Wanted: the mount that holds an angle sander's gear head on a robot's tool plate. Datum: spindle axis at the plate's face; x along the sander's body, y toward the plate, z across, in mm.

- Tool plate at y 0: M5 screws come through it at x −6 and 28, z ±30.25.
- Gear head: x −24 to 44, y −61 to −9, z ±26, corners rounded by 10. M8 handle threads on both sides at x 8, y −35. The body leaves toward +x.
- Sheet cover: lies at z 34.5 and bends down at y −67.5. M4 screws on top at x ±17, y −12 and −47; M3 in front at x −28.25, z ±20, which also hold a 4 mm fender arm on the cover.
- The wall lies 52 from the axis; the head leans 20°, with its −x end low.
- Load: 80 N push and 77 N of cutting, at y −104.
- Some M4 accessory threads on the −x side.
- Wet grinding dust. 40 a year.

The sander's own handle threads are its strongest fixing points, so the bracket is a C that slides over the gear head and is screwed into both. It opens toward +x, where the body leaves. The head is 52 mm wide, and a slot of just that width would have no play to slide. So the slot is 52.2 mm wide, and the M8 screws then draw each leg 0.1 mm onto the head, before the bracket is screwed to the tool plate. I mill it from a block of 6061-T6, 67.5 mm deep, so the cover's front lies on it.

The two legs are 8.4 mm thick. That buries the M8 countersunk heads, so the cover lies flat, and leaves room for M5 threads in the legs' ends. The push gives 80 × 0.104 = 8.3 N m, about 70 N on each of the four M5 screws, 60.5 mm apart. The cutting force adds 77 × 0.104 = 8.0 N m across that, about 118 N on each over their 34 mm in x. With the lean, the worst screw is pulled by about 200 N, which an M5 holds easily.

The back is 7.5 mm thick and clears the head by 0.5 mm. Its inner corners have 8.5 mm radii, which suit the rounded head and a normal cutter.

The lowest corner lies 32 × sin 20° + 34.5 × cos 20° = 43.4 mm below the axis, 8.6 mm off the wall. A 2 mm step along the front edge clears the cover's bend.

The part in build123d (millimetres):

```python
"""Tool bracket."""

import math
from collections import namedtuple
from build123d import *

X, Y, Z = Vector(1, 0, 0), Vector(0, 1, 0), Vector(0, 0, 1)
SIDES = (-1, 1)
BUTTON = "ISO7380"
SUNK = "ISO10642"
PITCH = {3: 0.5, 4: 0.7, 5: 0.8, 6: 1, 8: 1.25, 10: 1.5, 12: 1.75, 14: 2, 16: 2, 20: 2.5}
CLEARANCE = {3: 3.4, 4: 4.5, 5: 5.5, 6: 6.6, 8: 9}
COUNTERBORE = {3: 6.5, 4: 8, 5: 10, 6: 11, 8: 15}
SUNK_HEAD = 2.24  # times the thread
Screws = namedtuple("Screws", "kind size length seats way grip")


def pair(value):
    return -value, value


def grid(xs, ys, zs):
    """All points with these coordinates; each is one number or several."""
    xs, ys, zs = (v if isinstance(v, (tuple, list, range)) else (v,) for v in (xs, ys, zs))
    return [(x, y, z) for x in xs for y in ys for z in zs]


def mirrored(half):
    """An outline that is symmetric about its first axis, from its upper half."""
    return [*half, *((a, -b, *r) for a, b, *r in reversed(half) if b)]


TOOL_PLATE_T = 10
GRINDER_Y = -35
GRINDER_HEAD = 26
SLOT_HALF = GRINDER_HEAD + 0.1  # play for the gear head to slide in; the M8 screws draw the legs onto it
BRACKET_L, BRACKET_HALF, BRACKET_LEFT = 67.5, 34.5, -32
BRACKET_TAPS = [(BRACKET_LEFT, y, z) for y, z in ((-14, 20), (-14, -2), (-52, 20))]  # M4, for accessories
BRACKET_MID = (GRINDER_HEAD + BRACKET_HALF) / 2
BRACKET_SCREWS = Screws(SUNK, 5, 20, grid((-6, 28), TOOL_PLATE_T, pair(BRACKET_MID)), -Y, TOOL_PLATE_T)
GRINDER_SCREWS = [Screws(SUNK, 8, 20, [(8, GRINDER_Y, s * BRACKET_HALF)], Z * -s, BRACKET_HALF - GRINDER_HEAD) for s in SIDES]  # the grinder's M8 handle threads
SHROUD_T = 2
SHROUD_TOP = BRACKET_HALF + SHROUD_T
SHROUD_FRONT = -BRACKET_L - SHROUD_T
SHROUD_SCREWS = Screws(BUTTON, 4, 8, grid(pair(17), (-12, -47), SHROUD_TOP), -Z, SHROUD_T)
FENDER_T = 4
FENDER_SCREWS = Screws(BUTTON, 3, 12, grid(BRACKET_LEFT + 3.75, SHROUD_FRONT - FENDER_T, pair(20)), Y, FENDER_T + SHROUD_T)
Bore = namedtuple("Bore", "at way d depth through thread pitch length sink fit flat", defaults=(True, 0, 0, 0, 0, False, False))
LAST_DRILLED = {}  # the last piece as it was before its holes, and these holes


def place(origin, way=Z, x_dir=None):
    """A place whose z axis points that way."""
    return Plane(origin, x_dir=x_dir, z_dir=way).location


def face_of(points):
    """A face through corners (a, b) or (a, b, radius)."""
    corners = [Vector(*p[:2]) for p in points]
    runs = []
    for k, (point, corner) in enumerate(zip(points, corners)):
        radius = point[2] if len(point) > 2 else 0
        back, on = (corners[k - 1] - corner).normalized(), (corners[(k + 1) % len(corners)] - corner).normalized()
        half = math.radians(back.get_angle(on)) / 2
        middle = corner + (back + on).normalized() * (radius / math.sin(half) - radius) if radius else None
        runs.append((corner + back * (radius / math.tan(half)), middle, corner + on * (radius / math.tan(half))))
    edges = []
    for (start, middle, end), (following, _, _) in zip(runs, runs[1:] + runs[:1]):
        edges += [Edge.make_three_point_arc(start, middle, end)] if middle is not None else []
        edges += [Edge.make_line(end, following)] if (following - end).length > 1e-6 else []
    face = Face(Wire(edges))
    return face if face.normal_at().Z > 0 else -face


def outline(points, mode=Mode.ADD):
    add(face_of(points), mode=mode)


def block(xs, ys, zs, mode=Mode.ADD):
    with Locations(tuple(sum(span) / 2 for span in (xs, ys, zs))):
        Box(*(abs(b - a) for a, b in (xs, ys, zs)), mode=mode)


def bore_solid(hole):
    r, end = hole.d / 2, hole.depth + 0.2 * hole.through
    mouth = hole.thread / 2 or r
    wall = [(hole.sink / 2, -0.2), (hole.sink / 2, 0), (mouth, hole.sink / 2 - mouth)] if hole.sink else [(mouth, -0.2 * hole.through)]
    wall += [(mouth, hole.length), (r, hole.length), (r, end)] if hole.thread and not hole.through else [(mouth, end)]
    tip = end if hole.through or hole.flat else end + 0.6 * r
    return Solid.revolve(Plane.XZ * face_of([(0, wall[0][1]), *wall, (0, tip)]), 360, Axis.Z).moved(place(hole.at, hole.way))


def drill(*rows):
    """The holes of a piece, its last feature."""
    builder, holes = BuildPart._get_context(), [hole for row in rows for hole in row]
    LAST_DRILLED.update(blank=builder.part, holes=holes)
    for row in rows:
        add([bore_solid(hole) for hole in row], mode=Mode.SUBTRACT)


def holes(points, way, d, depth, **how):
    return [Bore(Vector(p), way, d, depth, **how) for p in points]


def recess(points, way, d, depth):
    return holes(points, way, d, depth, through=False, flat=True)


def tap(points, way, size, length, through=False, pitch=None):
    pitch = pitch or PITCH[size]
    return holes(points, way, round((size - pitch) * 20) / 20, length + 2 * pitch * (not through), through=through, thread=size, pitch=pitch, length=length)


def shifted(screws, distance):
    return [Vector(p) + screws.way * distance for p in screws.seats]


def passing(screws, start=0, thick=None, sunk_by=0):
    """Clearance holes, with their countersinks or counterbores, in the piece that begins at start under the heads."""
    sink = round(SUNK_HEAD * screws.size + 0.05, 1) if screws.kind == SUNK and not start else 0
    through = holes(shifted(screws, start), screws.way, CLEARANCE[screws.size], thick or screws.grip - start, sink=sink)
    return through + (recess(shifted(screws, -sunk_by), screws.way, COUNTERBORE[screws.size], sunk_by) if sunk_by else [])


def holding(screws, through=0):
    """The tapped holes of these screws; through: the thickness, where they go right through."""
    length = through or math.ceil(screws.length - screws.grip + 1.5 * PITCH[screws.size])
    return tap(shifted(screws, screws.grip), screws.way, screws.size, length, bool(through))


inside = 2 - GRINDER_HEAD - 0.5
with BuildPart() as bracket:
    with BuildSketch(Plane.XZ):
        outline(mirrored([(inside, SLOT_HALF, 8.5), (36, SLOT_HALF), (36, BRACKET_HALF), (BRACKET_LEFT, BRACKET_HALF)]))
    extrude(amount=BRACKET_L)
    block(pair(2 * BRACKET_HALF), (-BRACKET_L, 2 - BRACKET_L), (BRACKET_HALF - 2, BRACKET_HALF), Mode.SUBTRACT)  # clears the bend of the cover
    drill(holding(BRACKET_SCREWS), *map(passing, GRINDER_SCREWS), holding(SHROUD_SCREWS, BRACKET_HALF - GRINDER_HEAD), holding(FENDER_SCREWS),
          tap(BRACKET_TAPS, X, 4, 3))

result = bracket.part
```
